Diagonal braces keep the rear corners of a vibration isolation table's frame square, one in each of two rows of bars at either corner, and this part is the strut between a brace's two end tabs; 600 a year. The tabs, 84 mm long, 88 mm high and 6 mm thick, stand at right angles to each other against channel bars 98 mm high, whose open sides face the strut, and the strut's outermost points must meet them 208 mm from the line where their faces would cross. Someone leaning on the table puts 150 N on the front end of a side bar, 508 mm from the rear leg, which tries to bend the corner open or shut, and a shelf on top of the lower bars keeps the strut within the bars' height.

The corner has to resist 150 N x 0.508 m = 76 N m. The strut's centreline passes 135 mm from the line where the tabs' faces would cross, so even if it took the whole moment it would carry 76/0.135 = 563 N. On the 394 mm² of an 80 x 25 x 2 mm tube that is 1.4 MPa.

The shape therefore serves stiffness and the welds. Open channels twist easily, and a closed tube 80 mm high grips each bar over most of its height. It also leaves 4 mm of the tab above and below for the weld, and stays within the bars' 98 mm.

Steel tube is sawn at 45° at both ends, 294 mm along the long side and 244 mm along the short one. Each cut lies flat on its tab over 35 mm, and the 25 mm width keeps that within the tab.

The model, in build123d:

```python
"""Gusset. Mitred tube across a rear corner, which lies toward +y."""

import math
from build123d import *

GUSSET_REACH, GUSSET_H, GUSSET_W = 208, 80, 25  # the reach counts from where the faces of its two tabs would meet
GUSSET_L = GUSSET_REACH * math.sqrt(2)
GUSSET_T = 2

half, side = GUSSET_L / 2, GUSSET_W / 2
with BuildPart() as gusset:
    with BuildSketch(Plane.YZ):
        RectangleRounded(GUSSET_W, GUSSET_H, 2 * GUSSET_T)
        RectangleRounded(GUSSET_W - 2 * GUSSET_T, GUSSET_H - 2 * GUSSET_T, GUSSET_T, mode=Mode.SUBTRACT)
    extrude(amount=half, both=True)
    with BuildSketch():
        Polygon((-half, -side), (half, -side), (half - GUSSET_W, side), (GUSSET_W - half, side), align=None)
    extrude(amount=GUSSET_H, both=True, mode=Mode.INTERSECT)  # mitres

result = gusset.part
```
